Two gear shafts in a steering servo each need a plain bearing at both ends. All four bearings are the same piece, so 8,000 are needed a year.

Measured from the thrust face:

- Shaft end: 1.975 mm h6, reaching 2.1 mm in, or 1.95 mm when the shaft's 0.15 mm of end play draws it back, with a 0.3 mm chamfer at its tip and an R0.2 fillet where it meets a 3.3 mm thrust collar; at one end a loose gear, bore 2.5 mm, bears there instead
- Housing: aluminium, with a reamed 3.00 mm H7 hole that starts 0.3 mm behind the thrust face and is at least 2.05 mm deep; one housing is a post 6 mm across
- Worst radial load: 175 N, at stall; the shafts turn at up to 733 and 2,540 rpm unloaded
- Running play: at least 0.010 mm once fitted
- Greased for life; most holes are blind, so the bore can't be sized after fitting

High load at low speed on a 2 mm shaft suits greased phosphor bronze. The bush is turned from bar, with seat and bore in one holding so that they are concentric.

The outside is 3.02 mm +0/-0.006, a press fit of up to 0.02 mm in the housing. Pressing closes the bore by up to 0.015 mm, and it can't be reamed again. It is therefore reamed to 2.00 mm H7 beforehand: 2.00 - 0.015 - 1.975 leaves at least 0.010 mm of play.

The bush is 1.8 mm long, of which at least 1.45 mm carries load: 175 / (1.975 x 1.45) = 61 MPa, against about 80 MPa for the bronze. A 3.8 mm flange, 0.3 mm thick, covers the shaft's collar and sets the depth in the housing. The bore's 0.2 mm chamfer clears the shaft's fillet, and an equal one outside leads the bush into its hole.

The part in CadQuery (millimetres):

```python
"""Pin bush. Carries one journal of a gear, and its flange the thrust; drawn as it is reamed, before it is pressed in"""

import cadquery as cq

BUSH_BORE = 2.0
BUSH_D = 3.0
BUSH_PRESS = 0.02
BUSH_L = 1.5
BUSH_FLANGE_D = 3.8
BUSH_FLANGE_T = 0.3
LEAD_IN = 0.2


def half_section(points):
    """A turned piece's half section, from (diameter, z) corners."""
    return cq.Workplane("XZ").polyline([(d / 2, z) for d, z in points]).close()


def bush_profile():
    """Its outside, from the thrust face to the end that enters the seat."""
    seat, end = BUSH_D + BUSH_PRESS, BUSH_FLANGE_T + BUSH_L
    return [(BUSH_FLANGE_D, 0), (BUSH_FLANGE_D, BUSH_FLANGE_T), (seat, BUSH_FLANGE_T), (seat, end - LEAD_IN), (seat - 2 * LEAD_IN, end)]


end = bush_profile()[-1][1]
result = half_section(
    bush_profile() + [(BUSH_BORE, end), (BUSH_BORE, LEAD_IN), (BUSH_BORE + 2 * LEAD_IN, 0)]
).revolve(360, (0, 0, 0), (0, 1, 0))
```
